- One of two upright walls of a robot's trunk frame; the same part should serve left and right.
- Datum: top of the floor plate, middle of the depth (y), inner face. Sizes in mm.
- Room: the battery comes within 1 mm of the inner face; the shoulder drive's back lies 6 mm outside it.
- Floor: M3 screws from below at y 0 and ±35. Top plate: underside at 210, M3 screws at y ±8.
- Two shelves end at the inner face, with M3 threads at heights 74.8 and 119.5, y ±30.
- Shoulder drive: axis at 177.5, M2.5 threads on a 33 square, 10 N m peak.
- Battery bars: against front and back, y ±45, one M3 screw each at 34.
- Switch panel: against the back, y = 41, M3 screws at 165 and 201.
- Half of 20 kg hangs from it during tests. Make 120 a year.

The gap between battery and shoulder drive fixes the thickness at 6 mm, and everything else bolts to faces or edges. A milled 6061 plate does this without brackets: M3 threads in the edges keep 1.5 mm of metal on each side.

The plate is 210 mm tall and 90 mm deep, and narrows to 82 mm at the top for the switch panel. Front and back are alike, with the panel's threads in both edges. Turned round, the plate therefore fits the other side, at the price of two unused holes.

Shelf screws are countersunk from outside. The shoulder's four M2.5 screws are countersunk from inside and pass on into the drive. They lie 23.3 mm from its axis, so 10 N m puts 10 / 0.0233 / 4 = 107 N on each.

Half the robot's weight is only 98 N, so much of the plate can go. Four windows between the rows of screws take out about 100 g. Their corners have 7 mm radii, which a stout cutter reaches.

The part in OpenSCAD (millimetres):

```openscad
// Torso side. The left one, in its place in the robot: its inner face is x = 66, and the top of the floor plate z = 555.

$fn = 96;
eps = 0.01;

HIP_Z = 453;
ARM_X = 160;
SHOULDER_Z = 732.5;
CLEARANCE = [[2.5, 2.9], [3, 3.4]];
PITCH = [[2.5, 0.45], [3, 0.5]];
SUNK_HEAD = 2.24;  // ISO 10642, times the thread's diameter
COVER = 1.5;

LARGE_SPAN = 53 + COVER;
LARGE_FLANGE = 4;  // stand-out
SMALL_SPAN = 43 + COVER;
SMALL_FLANGE = 3.5;  // stand-out
SMALL_HOLES = 16.5;  // case holes, from the axis in both directions

ARM_REACH = 40;  // from the flange before to this axis
HOLDER_HALF = 35;
PELVIS_PLATE = 5.5;
WAIST_RECESS = 3;
WAIST_FLANGE_Z = HIP_Z + HOLDER_HALF + PELVIS_PLATE - WAIST_RECESS;
SHOULDER_FLANGE_X = ARM_X - ARM_REACH;
TORSO_FLOOR = WAIST_FLANGE_Z + LARGE_FLANGE + LARGE_SPAN;
FRAME_PLATE = 6;
FRAME_DEPTH = 45;
SHELF = 5;
TOP_Z = 765;
FRAME_HALF = SHOULDER_FLANGE_X - SMALL_FLANGE - SMALL_SPAN;
FRAME_INNER = FRAME_HALF - FRAME_PLATE;
BATTERY_HEIGHT = 68;
PAD = 3;
BATTERY_Z = TORSO_FLOOR + FRAME_PLATE + PAD;
SHELF_Z = [BATTERY_Z + BATTERY_HEIGHT + 1.3, 672];
BAR_Z = TORSO_FLOOR + 40;
PANEL_Y = 41;
PANEL_Z = 738;
PANEL_SCREWS = [-18, 18];

bottom = TORSO_FLOOR + FRAME_PLATE;
middle = FRAME_HALF - FRAME_PLATE / 2;

// Holes open at the origin and go down.
module hole(diameter, depth) {
    translate([0, 0, -depth])
        cylinder(d = diameter, h = depth + eps);
}

// Blind threads, three pitches deeper than their screws.
module tapped(thread, engaged) {
    hole(thread, engaged + 3 * lookup(thread, PITCH) + 0.2);
}

module countersink(diameter, depth) {
    translate([0, 0, -depth])
        cylinder(r1 = diameter / 2 - depth, r2 = diameter / 2 + eps, h = depth + eps);
}

module sunk_hole(thread, depth) {
    clearance = lookup(thread, CLEARANCE);
    hole(clearance, depth + eps);
    countersink(SUNK_HEAD * thread, (SUNK_HEAD * thread - clearance) / 2);
}

module window(low, high, half, radius = 7) {
    translate([0, (low + high) / 2])
        offset(r = radius)
            square([2 * (half - radius), high - low - 2 * radius], center = true);
}

module profile() {
    difference() {
        // rounds the inner corners, where the sides become upright again
        offset(r = -10) offset(delta = 10)
            polygon([
                [FRAME_DEPTH, bottom], [FRAME_DEPTH, 690], [PANEL_Y, 706], [PANEL_Y, TOP_Z],
                [-PANEL_Y, TOP_Z], [-PANEL_Y, 706], [-FRAME_DEPTH, 690], [-FRAME_DEPTH, bottom]
            ]);
        window(bottom + 14, SHELF_Z[0] - 7, 31);
        window(SHELF_Z[0] + 12, SHELF_Z[1] - 7, 35);
        window(SHELF_Z[1] + 12, 704, 22);
        window(SHOULDER_Z - 11, SHOULDER_Z + 11, 11);
    }
}

difference() {
    translate([FRAME_INNER, 0, 0])
        rotate([90, 0, 90])
            linear_extrude(height = FRAME_PLATE)
                profile();

    // shelf screws
    for (z = SHELF_Z, y = [-30, 30])
        translate([FRAME_HALF, y, z + SHELF / 2])
            rotate([0, 90, 0])
                sunk_hole(3, FRAME_PLATE);

    // shoulder screws
    for (y = [-SMALL_HOLES, SMALL_HOLES], z = [-SMALL_HOLES, SMALL_HOLES])
        translate([FRAME_INNER, y, SHOULDER_Z + z])
            rotate([0, -90, 0])
                sunk_hole(2.5, FRAME_PLATE);

    // threads in the lower and upper edges
    for (y = [-35, 0, 35])
        translate([middle, y, bottom])
            rotate([180, 0, 0])
                tapped(3, 7);
    for (y = [-8, 8])
        translate([middle, y, TOP_Z])
            tapped(3, 7);

    // threads for the bars and panels
    for (side = [1, -1]) {
        translate([middle, side * FRAME_DEPTH, BAR_Z])
            rotate([-side * 90, 0, 0])
                tapped(3, 7);
        for (z = PANEL_SCREWS)
            translate([middle, side * PANEL_Y, PANEL_Z + z])
                rotate([-side * 90, 0, 0])
                    tapped(3, 7);
    }
}
```
